Datum: back face of the rotor's disc, heights in mm.
- Carries a 9 kg rotor in a motor hub; welded to the disc, which gets a 1.5 deep seat to suit.
- Hub: face at 3.5; recess 45 wide up to 17.5; then a 1:4 taper, 27.75 across there, running on past 50. A slot in the recess takes a 6 mm pin, out to radius 28.
- Draw bolt: 7.94 shank; head 12.5, bearing on the stem at 4.5 over a 12.1 circle, with 6 kN. It engages 9 of thread, and must not catch while the pin stands on the hub's face.
- Removal: an 11 mm washer on the bolt pushes the stem with 2.5 kN at 40.2.
- A plastic nose snaps into the tip: neck 15.04, 4.1 long, barb 15.4, starting 2 below the tip.
- The weld must not disturb taper or pin.
- 150 a year.

The stem is welded to the disc, so it is turned from 316L and its taper is ground afterwards. The taper runs from 27.5 to 21 mm and ends at 44.5 mm. A relief, 27 mm across and 2 mm wide, gives the grinding wheel its run-out.

A 44 mm collar, 16.5 mm high, keeps the weld away from the taper and carries the pin. I put the pin at 11 mm. If it stands on the hub's face, the stem is 11 + 3 − 3.5 = 10.5 mm out, and 9 mm of thread cannot reach. Its hole is 5.97 mm and 11 mm deep, so a 16 mm pin pressed to the bottom stands 5 mm proud.

The bolt's hole is 8.3 mm. Its head bears on 61 mm², or about 100 MPa at 6 kN, under the 170 MPa yield. In the tip, a 15 mm lip with a 15.5 mm undercut behind it holds the nose. The undercut's floor takes the washer's push.

The part in FreeCAD (millimetres):

```python
"""Drive stem."""

import FreeCAD as App
import Part
from FreeCAD import Vector

EDGE = 0.5
STEM_D = 28  # 1:4 taper of the dryer's quick-disconnect hub
STEM_TIP_D = 21
STEM_H = 44.5
STEM_SEAT_D, STEM_SEAT_DEPTH = 44, 1.5  # seat in the disc, which the collar enters
COLLAR_D, COLLAR_H = STEM_SEAT_D - 0.05, 16.5  # carries the pin and keeps the weld off the taper
RELIEF_D, RELIEF_W = 27, 2  # run-out for the grinding wheel, and draw for the hub
BOLT_HOLE_D = 8.3
HEAD_BORE_D = 13
SHOULDER_H = 4.5  # the bolt's head seats here
PIN_H = 11  # so that the bolt cannot reach its thread while the pin stands on the hub's face
PIN_HOLE_D, PIN_HOLE_DEPTH = 5.97, 11  # the pin is pressed to the bottom
NOSE_SEAT_D, NOSE_SEAT_DEPTH = 15, 4.3
BARB_D = 15.4
BARB_AT = 2
UNDERCUT_D, LIP_L = BARB_D + 0.1, BARB_AT - 0.15


def taper_r(height):
    """Radius of the stem's taper at a height above the disc."""
    return (STEM_D + (STEM_TIP_D - STEM_D) * (height - COLLAR_H) / (STEM_H - COLLAR_H)) / 2


foot, floor, lip = COLLAR_H + RELIEF_W, STEM_H - NOSE_SEAT_DEPTH, STEM_H - LIP_L
outside = [(COLLAR_D - 2 * EDGE, -STEM_SEAT_DEPTH), (COLLAR_D, -STEM_SEAT_DEPTH + EDGE),
           (COLLAR_D, COLLAR_H - EDGE), (COLLAR_D - 2 * EDGE, COLLAR_H),
           (RELIEF_D, COLLAR_H), (RELIEF_D, foot), (2 * taper_r(foot), foot), (STEM_TIP_D, STEM_H)]
inside = [(NOSE_SEAT_D, STEM_H), (NOSE_SEAT_D, lip), (UNDERCUT_D, lip), (UNDERCUT_D, floor), (BOLT_HOLE_D, floor),
          (BOLT_HOLE_D, SHOULDER_H), (HEAD_BORE_D, SHOULDER_H), (HEAD_BORE_D, -STEM_SEAT_DEPTH)]
points = [Vector(d / 2, 0, z) for d, z in outside + inside]
half = Part.Face(Part.makePolygon(points + points[:1]))
stem = half.revolve(Vector(0, 0, 0), Vector(0, 0, 1), 360)

clearance = 1  # the cutter starts outside the collar
pin_hole = Part.makeCylinder(PIN_HOLE_D / 2, PIN_HOLE_DEPTH + clearance,
                             Vector(0, -COLLAR_D / 2 - clearance, PIN_H), Vector(0, 1, 0))
stem = stem.cut(pin_hole)

result = stem
Part.show(result)
```
